- In a leg connector that lets go under twist, two of these press rollers outward into notches of a surrounding ring.
- Datum: the connector's axis; distances outward along the plunger.
- It slides in a 10.2 mm bore. A disc spring stack, 10 mm across, pushes on its inner face at 15.0 mm with 530 N, rising to 950 N as the roller climbs out by 0.8 mm.
- Roller: 7 mm diameter, 5.5 mm long, centre at 23.4 mm, on a pin 2.5 × 9.8 mm that must not turn or creep.
- The ring's inner wall is at 26.1 mm.
- Notch flanks slope at 30°.
- Packed with grease, but sweat may get in.
- 40 a year.

The roller's centre lies 8.4 mm from the spring's face and the ring's wall 11.1 mm, so the body can be 10.5 mm long; its corners still clear the curved wall by 0.3 mm. It is turned to 10.16 mm, which leaves 0.04 mm to slide in. The round end face carries the spring. A 0.3 mm chamfer, like that of the outer end, would leave a flat only 9.56 mm across, and the spring's rim would overhang it by 0.22 mm all round. The chamfer at this end is therefore only 0.05 mm, which leaves a flat of 10.06 mm.

A slot 5.7 mm wide, milled from the outer end, makes a fork for the roller with 0.2 mm of play along its pin and 0.2 mm under it. The slot's floor corners have a 0.5 mm radius.

The pin is pressed into 2.48 mm holes. On the 30° flank the roller's load is at most 950 / cos 30° = 1.1 kN. Over 4.1 mm of pin in the two cheeks that is 1,100 / (4.1 × 2.5) = 107 MPa, which stainless 303 bears without hardening. Sweat, though, can pit 303, because of the sulphur in it, and a pitted plunger may stick. So it is made of stainless 316L instead, which bears this pressure as well.

The model, in CadQuery:

```python
"""Plunger, of stainless 316L. Z runs outward from the spring's face, which lies 15.0 mm from the connector's axis; X runs along the roller's pin."""

import cadquery as cq

ROOT_R = 0.5
PLUNGER_BORE = 10.2
PLUNGER_L = 10.5
ROLLER_D, ROLLER_L, ROLLER_PLAY, ROLLER_PIN, ROLLER_PIN_Z = 7, 5.5, 0.2, (2.5, 9.8), 8.4
ROLLER_PIN_SEAT_D = ROLLER_PIN[0] - 0.02
PLUNGER_D = PLUNGER_BORE - 0.04
PLUNGER_FORK_Z = ROLLER_PIN_Z - ROLLER_D / 2 - ROLLER_PLAY

plunger = (
    cq.Workplane("XY")
    .circle(PLUNGER_D / 2)
    .extrude(PLUNGER_L)
    .faces("<Z")
    .chamfer(0.05)  # the small chamfer leaves a flat as wide as the spring
    .faces(">Z")
    .chamfer(0.3)
)

fork = (
    cq.Workplane("XY", origin=(0, 0, PLUNGER_FORK_Z))
    .box(ROLLER_L + ROLLER_PLAY, 2 * PLUNGER_BORE, PLUNGER_L, centered=(True, True, False))
    .edges("|Y")
    .fillet(ROOT_R)
)

pin_seat = (
    cq.Workplane("YZ", origin=(0, 0, ROLLER_PIN_Z))
    .circle(ROLLER_PIN_SEAT_D / 2)
    .extrude(PLUNGER_BORE / 2, both=True)
)

result = plunger.cut(fork).cut(pin_seat)
```
